At the top of an outdoor fuse cutout, this part carries an 8 mm steel hook rod for a loadbreak tool, and it catches the sprung contact leaf when the fuse holder is open. The datum is the axis of an M8 bolt at the top face of a 24 mm wide steel tongue, which ends 14 mm ahead: two 3 mm pins stand 8.5 mm ahead and 8 mm to either side, the rod crosses 70.5 mm ahead and 68 mm below and is straight for 9 mm each way, and the leaf, 1.5 mm thick, lies over this part and slants down at 37° from 35 mm ahead and 7 mm up, free to sink about 3 mm. The tool hangs 100 N on the rod, 110 mm beyond the tongue's edge measured level and 42 mm aside; the air is salty, and 30,000 are made a year.

The tool's load sets the section: 100 N × 110 mm = 11 N m at the tongue's edge. A strip of 24 × 6.35 mm has a section modulus of 161 mm³, so it sees about 68 MPa in bending and 15 in twist, against 355 MPa yield for S355. That steel also welds well.

A progressive die cuts and bends it, all but the two pin holes. From the tongue it slopes down at 37°, parallel to the leaf and 2.9 mm under it, so the sinking leaf comes to rest on it. It then drops straight to the rod. Corners of 3 mm leave 18 mm of its lower edge, just the rod's straight length, to weld on.

The bends have 8 mm inner radius, and the holes stay well clear of them: 9 mm for the bolt and two of 3.2 mm for the pins, which keep the bracket from turning. Zinc goes on after welding, so that it covers the seam too. The pin holes are drilled last: at half the steel's thickness they are too small to punch, as the punches would break, and zinc would narrow them. The zinc around them protects their bare walls.

CAD program (OpenSCAD, mm):

```openscad
// Stop bracket. The origin is the middle of the insulator that bears the tongue, with z
// along it and x ahead; the bolt's axis meets the tongue's top face at x = 51.5, z = 130.

$fn = 96;
eps = 0.01;

BOLT_HOLE = 9;
BOLT_X = 51.5;
DOWELS = [[60, -8], [60, 8]];
DOWEL_HOLE = 3.2;
HOUSING_END = 134;
COVER = 4;
TONGUE_Z = HOUSING_END - COVER;
TONGUE_W = 24;
CORNER_R = 3;
STOP_T = 6.35;
STOP_R = 8;  // inside of the bends
STOP_REAR = 35;
STOP_KNEE = 80.5;
STOP_X = 123.5;
STOP_SLOPE = 37;
HOOK_D = 7.938;
HOOK_Z = 62;
STOP_Z = TONGUE_Z + STOP_T / 2;
STOP_END = HOOK_Z + HOOK_D / 2;

// Centres of the two bends, in x and z
MID_R = STOP_R + STOP_T / 2;
KNEE_C = [STOP_KNEE - MID_R * tan(STOP_SLOPE / 2), STOP_Z - MID_R];
DROP_C = [STOP_X - MID_R,
          STOP_Z - (STOP_X - STOP_KNEE) * tan(STOP_SLOPE) - MID_R * tan((90 - STOP_SLOPE) / 2)];

function arc(c, r, from, to, steps = 24) =
    [for (i = [0:steps]) let (a = from + (to - from) * i / steps) c + r * [cos(a), sin(a)]];

// One side of the strip, from the rear to the lower end, with bends of radius r
function side(r) = concat(
    [[STOP_REAR, KNEE_C[1] + r]],
    arc(KNEE_C, r, 90, 90 - STOP_SLOPE),
    arc(DROP_C, r, 90 - STOP_SLOPE, 0),
    [[DROP_C[0] + r, STOP_END]]);

// The edge view of the strip
module band() {
    inner = side(STOP_R);
    polygon(concat(side(STOP_R + STOP_T), [for (i = [len(inner) - 1:-1:0]) inner[i]]));
}

// Cutter that rounds a corner at the origin, with the strip towards +x and +y
module corner_cut(r) {
    linear_extrude(STOP_T + 2, center = true)
        difference() {
            translate([-eps, -eps]) square(r + eps);
            translate([r, r]) circle(r);
        }
}

// A bent strip with rounded corners at both ends
module strip(width) {
    difference() {
        rotate([90, 0, 0]) linear_extrude(width, center = true) band();
        for (m = [0, 1]) mirror([0, m, 0]) {
            translate([STOP_REAR, -width / 2, STOP_Z]) corner_cut(CORNER_R);
            translate([STOP_X, -width / 2, STOP_END]) rotate([0, -90, 0]) corner_cut(CORNER_R);
        }
    }
}

module pierce(place, size, depth = 20) {
    translate(place) cylinder(d = size, h = depth, center = true);
}

module dowel_holes(z, d = DOWEL_HOLE) {
    for (p = DOWELS) pierce([p[0], p[1], z], d);
}

difference() {
    strip(TONGUE_W);
    pierce([BOLT_X, 0, STOP_Z], BOLT_HOLE);
    dowel_holes(STOP_Z);
}
```
